This arm carries the motor drive of a prosthetic thumb and swings with it about a 6 mm pivot screw. Take the pivot as the x axis, with z pointing away from it toward the thumb. Friction washers, 12.5 mm across, grip the piece between x = 27 and 35 mm, in a fork whose floor lies 6.3 mm from the axis; the swing must end with the arm at 20° and 90° to that floor, which at 20° lies on the arm's −y side. The thumb's knuckle axis crosses x = 65, z = 31 mm, and its drive slopes back toward the pivot at 30°. The drive's foot, 14 mm wide, seats 1 mm below that axis and has M2.5 threads 14.5 and 21 mm behind the knuckle. In front of the foot the drive's housing hangs lower, so the arm must end 8.5 mm behind the knuckle. Two covers, one on each side, are held by M2 screws 11.5 and 29 mm behind it. The thumb tip, up to 47 mm beyond the knuckle, bears 34 N. Plan for 150 a year in a sweaty, splashed hand.

A sloping arm and a short pivot block make one 14 mm wide piece, milled from 7075-T6 and hard anodised, since its end faces rub on the washers.

The arm is 4.6 mm thick. At the rear foot screw the thumb's load bends it with 34 × 68 mm = 2.3 N m. The countersink leaves 8.3 mm of width at the surface, so the stress is about 80 MPa, even if the drive's foot carried nothing.

The pivot block is 8 mm long with a 6.03 mm bore. Seen along the pivot, its rounded side has a 6 mm radius and clears the fork's floor. One corner on each side is left standing, shaped to meet that floor at 20° and at 90°. So the piece stops itself, and no stop pin is needed.

The M2 holes for the covers enter from the sides at half the arm's thickness, where bending stresses it least.

The part in CadQuery (millimetres):

```python
"""Thumb bracket."""

import math
import cadquery as cq

SWING_RANGE = (20, 90)
THUMB_TILT = 30
THUMB_UNIT = cq.Location((65, 0, 31)) * cq.Location((0, 0, 0), (0, 1, 0), -THUMB_TILT)
CORNER_R = 1.65  # inside corners of the outlines
PLAY = 0.03
LEAD_IN = 0.3
FOOT_Z = -1
FOOT_SCREWS = (-14.5, -21)
SEAT_END = -8.5
PIVOT_D = 6
BRACKET_X = 27
KNUCKLE_L = 8
BRACKET_W = 14
BRACKET_T = 4.6
BRACKET_R = 6
POST_FLOOR = 6.3
COVER_SCREWS = (-11.5, -29)  # along the bracket
ALONG_X = cq.Location((0, 0, 0), (0, 1, 0), 90)
FLIP = cq.Location((0, 0, 0), (1, 0, 0), 180)


def sind(a):
    return math.sin(math.radians(a))


def cosd(a):
    return math.cos(math.radians(a))


def turned(profile):
    """A body of revolution through (radius, place along the axis)."""
    return cq.Workplane("XZ").polyline(profile).close().revolve(360, (0, 0), (0, 1)).val()


def countersink(at, d, deep):
    """The hole for an ISO 10642 screw whose head is level with the place."""
    head = 2.24 * d + 0.1
    half = [(0, 4), (head / 2, 4), (head / 2, 0.05), (0.55 * d, 0.05 - head / 2 + 0.55 * d), (0.55 * d, -deep), (0, -deep)]
    return turned(half).moved(at)


def bore(at, d, deep, lead=LEAD_IN):
    """A hole that goes down from a place, with a lead-in at its mouth."""
    return turned([(0, 0.1), (d / 2 + lead + 0.1, 0.1), (d / 2, -lead), (d / 2, -deep), (0, -deep)]).moved(at)


def cover_screws(side, y):
    """Places on the screws that hold the thumb's covers to its bracket, y off its middle."""
    turn = cq.Location((0, 0, 0), (1, 0, 0), -90 * side)
    return [THUMB_UNIT * cq.Location((x, 0, FOOT_Z - BRACKET_T / 2)) * turn * cq.Location((0, 0, y)) for x in COVER_SCREWS]


def on_bracket(x, z):
    """A point of the thumb's drive, in the thumb's own x and z."""
    at = (THUMB_UNIT * cq.Location((x, 0, z))).toTuple()[0]
    return at[0], at[2]


def bracket_side():
    """The bracket seen from its side, drawn out to its width."""
    slope = math.tan(math.radians(THUMB_TILT))
    top, under = on_bracket(SEAT_END, FOOT_Z), on_bracket(SEAT_END, FOOT_Z - BRACKET_T)
    far = BRACKET_X + KNUCKLE_L
    corner = (far, under[1] - slope * (under[0] - far))
    return (
        cq.Workplane("XZ")
        .polyline([under, top, (BRACKET_X, top[1] - slope * (top[0] - BRACKET_X)), (BRACKET_X, -POST_FLOOR), (far, -POST_FLOOR), corner])
        .close()
        .extrude(BRACKET_W / 2, both=True)
        .edges(cq.selectors.NearestToPointSelector((corner[0], 0, corner[1])))
        .fillet(CORNER_R)
    )


def bracket_end():
    """The bracket seen along its pivot: a corner meets the floor of the fork at each end of the swing."""
    half, low = BRACKET_W / 2, SWING_RANGE[0]
    left = (half * cosd(low) - POST_FLOOR) / sind(low)
    # directions of the two flats that touch the round
    down = math.atan2(-left, half) - math.asin(BRACKET_R / math.hypot(half, left))
    along = math.atan2(-POST_FLOOR, half) + math.asin(BRACKET_R / math.hypot(half, POST_FLOOR))
    return (
        cq.Workplane("YZ")
        .moveTo(-half, 30)
        .lineTo(-half, left)
        .lineTo(BRACKET_R * math.sin(down), -BRACKET_R * math.cos(down))
        .tangentArcPoint((BRACKET_R * math.sin(along), -BRACKET_R * math.cos(along)), relative=False)
        .lineTo(half, -POST_FLOOR)
        .lineTo(half, 30)
        .close()
        .extrude(70)
    )


bracket = bracket_side().intersect(bracket_end())
bracket = bracket.cut(bore(cq.Location((BRACKET_X, 0, 0)) * ALONG_X * FLIP, PIVOT_D + PLAY, KNUCKLE_L))
for x in FOOT_SCREWS:
    bracket = bracket.cut(countersink(THUMB_UNIT * cq.Location((x, 0, FOOT_Z - BRACKET_T)) * FLIP, 2.5, 5))
for side in (1, -1):
    for at in cover_screws(side, BRACKET_W / 2):
        for d, deep in ((2, 4.5), (1.6, BRACKET_W / 2)):
            bracket = bracket.cut(bore(at, d, deep))

result = bracket
```
